- **Job:** carries one swivel caster of a delivery robot above a hole in its floor plate, so that the robot sits low.
- **Datum:** the swivel axis and the plate's upper face; y points outwards from the robot's middle.
- **Caster:** its flat top plate bolts up against a face 40 mm above the datum, with four 6.5 mm holes on 45 x 45 mm. The wheel trails 20 mm and sweeps a radius of 54 mm at the floor plate, less above it.
- **Floor plate:** 3 mm steel with a hole of 55.5 mm radius. M5 nuts sit at x = ±72.5 mm, y = -8 and 20 mm.
- **Room:** a shelf lies 50 mm above the plate, and screw heads must stay under it.
- **Load:** 310 N upwards at the wheel, when the laden robot leans on two casters.
- **Place:** indoors, over mopped floors.
- **Number:** 6,000 a year.

The caster has to hang 40 mm above a plate that is cut away beneath it, so the piece is a bridge. A hat of 3 mm S235, laser-cut and bent four times, does this without a weld or a forming tool. Zinc plating suits the damp floor.

The legs stand 109 mm apart inside, which leaves the 54 mm sweep free. The strip is 58 mm wide. Its top face ends at 43 mm, leaving 7 mm for low screw heads under the shelf.

With the trail across the bridge, one leg takes 155 + 310 x 20 / 112 = 210 N. At the caster screws, 33.5 mm from the leg's middle, the section less two holes has 67 mm³: 210 x 33.5 / 67 = 105 MPa, under half of yield.

The feet reach 80 mm out, 7.5 mm past their screws. All eight holes are 6.6 mm.

CAD program (CadQuery, mm):

```python
"""Caster bracket."""

import cadquery as cq

SIDES = (1, -1)  # the +x side of the swivel axis, then the -x side


def four(x, y, about=(0, 0)):
    return [(about[0] + side * x, about[1] + end * y) for side in SIDES for end in (-1, 1)]


CLEAR = {3: 3.4, 4: 4.5, 5: 5.5, 6: 6.6}  # ISO 273, medium
PLATE_Z = 55
PLATE_T = 3
FLOOR = PLATE_Z + PLATE_T
CASTER_H = 98
CASTER_HOLES, CASTER_FEET, CASTER_CUT_R, CASTER_BRACKET_W = four(22.5, 22.5), four(72.5, 14, (0, 6)), 55.5, 58


def holes(spots, d, t, z=0):
    return cq.Workplane("XY", origin=(0, 0, z)).pushPoints(spots).circle(d / 2).extrude(t)


t, rise, leg, end = PLATE_T, CASTER_H - FLOOR, CASTER_CUT_R + 0.5, CASTER_FEET[0][0] + 7.5
inner, outer = leg - t / 2, leg + t / 2

upper = [(end, 0), (end, t), (outer, t), (outer, rise + t)]
lower = [(-inner, 0), (-inner, rise), (inner, rise), (inner, 0)]
bracket = (
    cq.Workplane("XZ")
    .polyline(upper + [(-x, z) for x, z in reversed(upper)] + lower)
    .close()
    .extrude(CASTER_BRACKET_W / 2, both=True)
)

# inside of the bends, then the outside
bracket = (
    bracket.edges("|Y")
    .filter(lambda e: abs(e.Center().x) < leg + t and t / 2 < e.Center().z < rise + t / 2)
    .fillet(t)
)
bracket = (
    bracket.edges("|Y")
    .filter(lambda e: abs(e.Center().x) < leg + t and not t / 2 < e.Center().z < rise + t / 2)
    .fillet(2 * t)
)

bracket = bracket.cut(holes(CASTER_FEET, CLEAR[6], t))
bracket = bracket.cut(holes(CASTER_HOLES, CLEAR[6], t, rise))

result = bracket
```
